Two of these carry the rear end of a heavy storage wheel; 600 are needed a year.

- The wheel's rim is a steel ring, 3 mm thick and 950 mm across. It runs 23 mm from the roller's axis.
- Distances along the axis are from the upright's face. The ring's middle is at 25.5 mm, but may stand up to 1 mm either way: the other end of the wheel does the guiding.
- The roller turns on two sealed 6000 bearings (10 x 26 x 8 mm), side by side from 12 to 28 mm. Their outer rings turn.
- A fixed bar, 14 mm across, begins at 28 mm and goes on along the axis.
- Bottles sweep past at 34 mm.
- Load: up to 1 kN radially, at 65 rpm or less, day and night.
- Indoors, with splashes of waterborne paint.

The ring must be carried without being steered. So the groove is 6 mm wide for a 3 mm ring, 1.5 mm free each side, with flared lips. Its floor is 46 mm across, and flanges of 56 mm keep the ring in.

One kilonewton on a 3 mm line gives about 750 MPa of contact pressure, so I take C45 rather than a soft free-cutting steel, and zinc-plate it. Wear is still to be tested.

It is turned from bar. Both bearings go in from the upright's side, against a shoulder at 28 mm, and a circlip in a 27.2 mm groove holds them. The seat is 25.99 mm, a light press, because the outer rings turn. With the ring 1 mm off its place, the load lies 2.5 mm beyond the inner bearing's middle, which then takes 1.31 kN; a 6000 stands about 1.9 kN at rest.

A 23 mm bore clears the bar, and the roller ends at 31 mm, 3 mm short of the bottles.

CAD program (CadQuery, mm):

```python
"""Rear roller."""

import cadquery as cq

PLATE = 2
PLACES = 4
PLACE_PITCH = 100
FIRST_Y = 135
WHEEL_Y = FIRST_Y + (PLACES - 1) * PLACE_PITCH / 2
STRIP_L = 408
RING_T = 3
RING_Y = WHEEL_Y - STRIP_L / 2  # inner face of the ring at the wheel's other end, which mirrors this one: each ring is as far from its own upright
UPRIGHT_Y = 52
ROLLER_ROOT = 46
ROLLER_D = 56
ROLLER_W = 22.5
REAR_GROOVE = 6
AXLE_SPACER = 12
BEARING_D = 26
BEARING_W = 8
CLIP_GROOVE = (27.2, 1.3)

ROLLER_FACE, AXLE_SHOULDER, CLIP_Z = AXLE_SPACER - 3.5, AXLE_SPACER + 2 * BEARING_W, AXLE_SPACER - CLIP_GROOVE[1]
ROLLER_END = ROLLER_FACE + ROLLER_W
GROOVE_AT = RING_Y - RING_T / 2 - UPRIGHT_Y - PLATE
SEAT_R = (BEARING_D - 0.01) / 2  # M7, for an outer ring that turns
ROLLER_INSIDE = [(11.5, ROLLER_END), (11.5, AXLE_SHOULDER), (SEAT_R, AXLE_SHOULDER), (SEAT_R, ROLLER_FACE + 0.4), (BEARING_D / 2 + 0.4, ROLLER_FACE)]


def roller_outside(groove):
    r, flank = ROLLER_D / 2, [(ROLLER_D / 2, groove / 2 + 0.8), (ROLLER_D / 2 - 0.8, groove / 2), (ROLLER_ROOT / 2, groove / 2)]
    return [(r - 0.5, ROLLER_FACE), (r, ROLLER_FACE + 0.5), *[(u, GROOVE_AT - v) for u, v in flank], *[(u, GROOVE_AT + v) for u, v in flank[::-1]], (r, ROLLER_END - 0.5), (r - 0.5, ROLLER_END)]


roller = (
    cq.Workplane("XZ")
    .polyline(roller_outside(REAR_GROOVE) + ROLLER_INSIDE)
    .close()
    .revolve(360, (0, 0), (0, 1))
)
clip_groove = (
    cq.Workplane("XY", origin=(0, 0, CLIP_Z))
    .circle(CLIP_GROOVE[0] / 2)
    .extrude(CLIP_GROOVE[1])
)

result = roller.cut(clip_groove)
```
